Two sprung wheel arms of an indoor delivery robot swing on one common axis, and this part is that axis. Measured from the robot's middle plane, it is held in two bought 12 mm clamp supports, each 14 mm wide and centred 110 mm out. The arms' eyes are centred 128 mm out, directly outboard of the supports; they carry plain bushes of 12 mm bore and measure 22 mm over the flanges. The arms swing about 10 degrees in all, must not work off the ends, and need about 0.2 mm of end play. At full motor torque each arm puts some 16 N m of bending into its end, at the support's outer face. We build 1,000 robots a year with one each.

A single shaft through both supports keeps the two arms on one line, which separate stubs would leave to the fit of each support. The bores fix the diameter at 12 mm. Bending then gives 16,000/170 = 94 MPa, low for shaft steel.

I use hardened, ground shafting as bought, because the bushes run on it directly and its surface needs no more work. Only the ends are machined: cut to length, chamfered 0.5 mm, and tapped M6, 15 mm deep, for a screw and large washer that keep each arm on.

The length sets the end play. The outer eye faces lie 128 + 11 = 139 mm from the middle, so the shaft ends at 139.2 mm and is 278.4 mm long. The washer then clamps against steel and leaves the arm 0.2 mm free. The supports grip the plain diameter, so no flats or grooves weaken it where it bends.

The part in build123d (millimetres):

```python
"""Pivot shaft. It lies along z with one end at z = 0; the robot's middle plane cuts it at half its length, z = 139.2."""

from build123d import *

TAP_DEPTH = 15
PIVOT_D = 12
PIVOT_PLAY = 0.2
CARRIER_Y = 128
CARRIER_T = 20
BUSH_FLANGE = (20, 1)
EYE_W = CARRIER_T + 2 * BUSH_FLANGE[1]
PIVOT_END = CARRIER_Y + EYE_W / 2 + PIVOT_PLAY


def drill(plane, points, d, depth=None):
    """Holes in the piece being built, square to the plane: through all, or reaching depth to either side of it."""
    with BuildSketch(plane, mode=Mode.PRIVATE) as holes:
        with Locations(*points):
            Circle(d / 2)
    extrude(holes.sketch, amount=depth or 600, both=True, mode=Mode.SUBTRACT)


d = PIVOT_D
length = 2 * PIVOT_END
thread = 6
spigot = None

core = thread - {5: 0.8, 6: 1, 8: 1.2}[thread]
with BuildPart() as bar:
    Cylinder((spigot[0] if spigot else d) / 2, length, align=(Align.CENTER, Align.CENTER, Align.MIN))
    chamfer(bar.edges().filter_by(GeomType.CIRCLE), 0.5)
    if spigot:
        Cylinder(d / 2, length - spigot[1], align=(Align.CENTER, Align.CENTER, Align.MIN))
        chamfer(bar.edges().sort_by(Axis.Z)[0], 0.5)
    for z in (0, length):
        drill(Plane.XY.offset(z), [(0, 0)], thread, TAP_DEPTH)
        drill(Plane.XY.offset(z), [(0, 0)], core, TAP_DEPTH + 3 if length > 50 else None)

result = bar.part
```
